Please design the base plate of a hand-driven linear slide; we need 100 a year. Datum: the rails' seating plane, x = 0 at the middle of the rails' length, y = 0 under the screw.

- Two rails, 400 x 15 mm, at y = ±64, parallel; seven M4 screws each, 60 mm apart.
- Screw supports, 60 mm wide: one at x = -220 to -200 (two M6), one at 200 to 225 (four M6, 13 mm apart in x). Shaft clamp, 60 mm wide, at 237 to 250 (two M5). All bolts at y = ±23.
- A pointer travels with its face at y = -84, its tip 1.5 mm above datum. It must read millimetres over ±120.
- Below: either an M6 bench on a 25 mm grid, or a 168 mm square carriage with M6 threads 75 x 75 mm apart and 5 mm dowels at x = ±70, 4 mm proud.

On the carriage, the worst load is 130 N at x = 161. Dry laboratory.

The rails must lie parallel and in line with the supports, so one milling set-up should cut all their seats. I mill the base from 6061 plate, 470 x 168 x 14 mm.

Beds 1 mm deep take the rails. They are 15.4 mm wide, and the wall toward the screw is the datum. The support beds are 60.4 mm wide with their datum wall at y = -30. The clamp's bed has 0.2 mm on each side, so that it can centre on the shaft. All beds run past their parts by the 3.5 mm corner radius.

The load hangs 77 mm beyond the carriage. Over 13 mm of plate it bends 130 x 77³ / (3 x 69,000 x 30,760) = 0.01 mm, which is fine.

M6 heads sink into counterbores, six for the bench and four for the carriage. The dowel holes are reamed to 5.02 mm. The scale goes on the side face at y = -84, flush with the pointer, and is engraved after anodising so that the lines show bright.

CAD program (CadQuery, mm):

```python
"""Slide base. z = 0 is its underside; the brief's datum, the rails' seating plane, lies at z = 13."""

import math
import cadquery as cq

CLEAR = {3: 3.4, 4: 4.5, 5: 5.5, 6: 6.6}
SINK = {3: (6.5, 3.5), 4: (8, 4.4), 5: (10, 5.5), 6: (11, 6.5)}  # counterbore: diameter, depth
LEAD_IN = 0.3
POCKET_PLAY, POCKET_R = 0.4, 3.5  # room beside a part in its bed or pocket, and the pocket's corners
DOWEL_SPAN = 140
DOWEL_SLIP = 5.02
SLIDE_W, BASE_T, BASE_X0, BASE_X1 = 168, 14, -220, 250
BED_DEPTH = 1
BED_H = BASE_T - BED_DEPTH
BENCH_HOLES = [(x, s * y) for x, y in ((-150, 50), (150, 50), (175, 25)) for s in (-1, 1)]  # M6, 25 mm optical-table grid
STACK_SPAN = 75  # four M6 between the slides
SCALE_HALF, TICK_DEPTH, TICK_ANGLE, TICK_L = 120, 0.2, 90, (2.5, 4, 6)  # lengths at 1, 5 and 10 mm
RAIL_L = 400
RAIL_W = 15
RAIL_GAUGE = 128
RAIL_PITCH = 60
RAIL_SCREWS = 7
SUPPORT_W = 60
SUPPORT_BOLTS = 46
IDLE_L = 20
FIXED_L = 25
FIXED_ROWS = 13
FIXED_X = RAIL_L / 2
CLAMP_T = 13
CLAMP_X = BASE_X1 - CLAMP_T


def grid(dx, dy, nx=2, ny=2, at=(0, 0)):
    return [(at[0] + (i - (nx - 1) / 2) * dx, at[1] + (j - (ny - 1) / 2) * dy) for j in range(ny) for i in range(nx)]


def along(span, at=(0, 0)):
    return grid(span, 0, 2, 1, at)


def across(span, at=(0, 0)):
    return grid(0, span, 1, 2, at)


RAIL_HOLES = grid(RAIL_PITCH, RAIL_GAUGE, RAIL_SCREWS)
IDLE_BOLTS = across(SUPPORT_BOLTS, (BASE_X0 + IDLE_L / 2, 0))
FIXED_BOLTS = grid(FIXED_ROWS, SUPPORT_BOLTS, at=(FIXED_X + FIXED_L / 2, 0))
CLAMP_BOLTS = across(SUPPORT_BOLTS, (CLAMP_X + CLAMP_T / 2, 0))
BEDS = [(RAIL_L + 2 * POCKET_R, RAIL_W + POCKET_PLAY, across(RAIL_GAUGE + POCKET_PLAY)),  # length, width, places; two run out of the base's ends
        (2 * (IDLE_L + POCKET_R), SUPPORT_W + POCKET_PLAY, [(BASE_X0, POCKET_PLAY / 2)]),
        (FIXED_L + 2 * POCKET_R, SUPPORT_W + POCKET_PLAY, [(FIXED_X + FIXED_L / 2, POCKET_PLAY / 2)]),
        (2 * (CLAMP_T + POCKET_R), SUPPORT_W + POCKET_PLAY, [(BASE_X1, 0)])]
STACK_BOLTS = grid(STACK_SPAN, STACK_SPAN)


def pockets(points, length, width, depth, radius=POCKET_R):
    return (
        cq.Workplane("XY", origin=(0, 0, BASE_T - depth))
        .pushPoints(points)
        .rect(length, width)
        .extrude(depth)
        .edges("|Z")
        .fillet(radius)
    )


def tick(length):
    """The vee of an engraved line that runs up from the origin, in a face that looks along -y."""
    half = TICK_DEPTH * math.tan(math.radians(TICK_ANGLE / 2))
    return (
        cq.Workplane("XY")
        .polyline([(-2 * half, -TICK_DEPTH), (2 * half, -TICK_DEPTH), (0, TICK_DEPTH)])
        .close()
        .extrude(length)
    )


def tick_length(x):
    return TICK_L[(x % 5 == 0) + (x % 10 == 0)]


part = cq.Workplane("XY", origin=((BASE_X0 + BASE_X1) / 2, 0, 0)).box(
    BASE_X1 - BASE_X0, SLIDE_W, BASE_T, centered=(True, True, False)
)
for length, width, places in BEDS:
    part = part.cut(pockets(places, length, width, BED_DEPTH))

part = (
    part.faces(">Z")
    .workplane(origin=(0, 0, 0))
    .pushPoints(RAIL_HOLES)
    .hole(4)
    .pushPoints(CLAMP_BOLTS)
    .hole(5)
    .pushPoints(IDLE_BOLTS + FIXED_BOLTS)
    .hole(6)
    .pushPoints(BENCH_HOLES + STACK_BOLTS)
    .cboreHole(CLEAR[6], SINK[6][0], SINK[6][1])
)
part = (
    part.faces("<Z")
    .workplane(origin=(0, 0, 0))
    .pushPoints(along(DOWEL_SPAN))
    .cskHole(DOWEL_SLIP, DOWEL_SLIP + 2 * LEAD_IN, 90)
)

for length in TICK_L:
    vee = tick(length).val()
    ticks = [
        vee.moved(cq.Location((x, -SLIDE_W / 2, BASE_T - length)))
        for x in range(-SCALE_HALF, SCALE_HALF + 1)
        if tick_length(x) == length
    ]
    part = part.cut(cq.Workplane("XY").newObject(ticks))

result = part
```
